- Takes the thumb screw that holds down a hatch lid on a small boat. The crew opens it several times a day.
- Deck: plastic, 2.1 mm thick, with a 9.2 mm hole. The part is fitted from below before the deck is closed, and is hard to reach afterwards.
- Above the deck: a lid ear 3 mm thick, lying flat on it, and an M4 × 10 thumb screw of stainless 316.
- Finger tight is about 0.3 N m, or 375 N of pull.
- No water may pass into the hull, with the screw in or out. Salt water.
- Needed: 200 a year.

This nut is hard to reach later, so it must not corrode, turn or leak. I turn it from stainless 316 and passivate it. The screw is of the same steel, and dry the two can gall and seize; forcing a seized screw would put more than finger torque on the bond. So the screw's thread gets waterproof anti-seize paste before first use, and again whenever it looks dry.

A 9 mm spigot fills the deck's hole and ends flush with the surface, so the ear lies flat. Below the deck an 18 mm flange, 2 thick, takes the screw's pull: 375 N over 188 mm² is 2 MPa on the plastic. The same ring is the bonding face. Against 0.3 N m the adhesive sees only about 0.2 MPa of shear, so the nut needs no flats.

The thread is blind. The screw enters 7 mm, the M4 thread is 8.5 deep and its drilling 9.8. With a body 12 mm long that leaves a 2.2 mm floor, which keeps water out when the screw is missing.

The model, in FreeCAD:

```python
"""Deck nut. Blind, so that it lets no water in; its flange bears on the deck from below."""

import FreeCAD as App
import Part
from FreeCAD import Vector

DECK_WALL = 2.1
DECK_NUT_D, DECK_NUT_L, DECK_NUT_FLANGE, DECK_NUT_TAP = 9, 12, (18, 2), (8.5, 9.8)
PITCH = {2: 0.4, 3: 0.5, 4: 0.7, 6: 1.0, 8: 1.25, 12: 1.5, 16: 1.5}


def spun(profile):
    """A turned body about z. Points are (radius, z)."""
    outline = Part.makePolygon([Vector(r, 0, z) for r, z in profile + profile[:1]])
    return Part.Face(outline).revolve(Vector(0, 0, 0), Vector(0, 0, 1), 360)


def drill(body, d, depth):
    """A hole down from the origin."""
    return body.cut(Part.makeCylinder(d / 2, depth, Vector(0, 0, -depth)))


def tap(body, d, depth, drilled):
    body = drill(body, d, depth)
    return drill(body, d - PITCH[d], drilled)


DECK_NUT_TOP = [(DECK_NUT_D / 2 - 0.3, 0), (DECK_NUT_D / 2, -0.3), (DECK_NUT_D / 2, -DECK_WALL), (DECK_NUT_FLANGE[0] / 2, -DECK_WALL)]
DECK_NUT_FOOT = [(DECK_NUT_D / 2 - 0.5, -DECK_NUT_L), (DECK_NUT_D / 2, 0.5 - DECK_NUT_L), *[(d / 2, -DECK_WALL - DECK_NUT_FLANGE[1]) for d in (DECK_NUT_D, DECK_NUT_FLANGE[0])]]

nut = spun(DECK_NUT_TOP + DECK_NUT_FOOT[::-1] + [(0, -DECK_NUT_L), (0, 0)])
nut = tap(nut, 4, *DECK_NUT_TAP)

result = nut
Part.show(result)
```
